We need eyes for a toy mouse, two to a toy and 400,000 a year. Each sits over an upright 1.4 mm hole in the head's upper shell. The hole is about 3 mm long and opens into the hollow head. Round its mouth the skin slopes nearly 40° from level, sideways and toward the nose, and the eye should lie flat on it. The same piece must serve left and right. Cats will chew and claw at it, so leave them nothing to get a tooth behind. It should read as a small dark bead from across a room.

An upright hole in a sloping skin means that the disc and its stem can't be square to each other. The disc is tilted to the skin's slope and the stem stays upright. Disc and stem share a plane of symmetry, so one moulding serves both sides when it is turned in its hole.

The disc is 2.3 mm across and only 0.5 mm thick, with a 0.2 mm radius round its edge, so that teeth find little to hold. The 1.3 mm stem leaves 0.1 mm in the hole for glue and runs right through it, which gives the glue the full 3 mm. A chamfer at its end helps it in by hand.

Black ABS needs no paint and glues well. The mould parts lengthwise through disc and stem, and the gate sits at the stem's end, out of sight inside the head.

The part in CadQuery (millimetres):

```python
"""Eye. A disc that lies on the skin, on an upright stem."""

import cadquery as cq

LEAD_IN = 0.3
PLAY = 0.1
EYE_D, EYE_H = 2.3, 0.5
EYE_STEM_D, EYE_SEAT_Z = 1.4, 5
EYE_SKIN_Z = 7.908  # height of the skin under the eye


def peg(d, height):
    """A peg from z = 0 downward, with a lead-in."""
    return cq.Workplane("XY").circle(d / 2).extrude(-height).faces("<Z").edges().chamfer(LEAD_IN)


tilt = 37.2  # slope of the skin under the eye
disc = (
    cq.Workplane("XY")
    .circle(EYE_D / 2)
    .extrude(EYE_H)
    .faces(">Z")
    .edges()
    .fillet(0.2)
    .rotate((0, 0, 0), (1, 0, 0), tilt)
)
above_skin = (
    cq.Workplane("XY")
    .box(4, 4, 4, centered=(True, True, False))
    .rotate((0, 0, 0), (1, 0, 0), tilt)
)
stem = peg(EYE_STEM_D - PLAY, EYE_SKIN_Z - EYE_SEAT_Z + 1.3).translate((0, 0, 1)).cut(above_skin)

result = disc.union(stem)
```
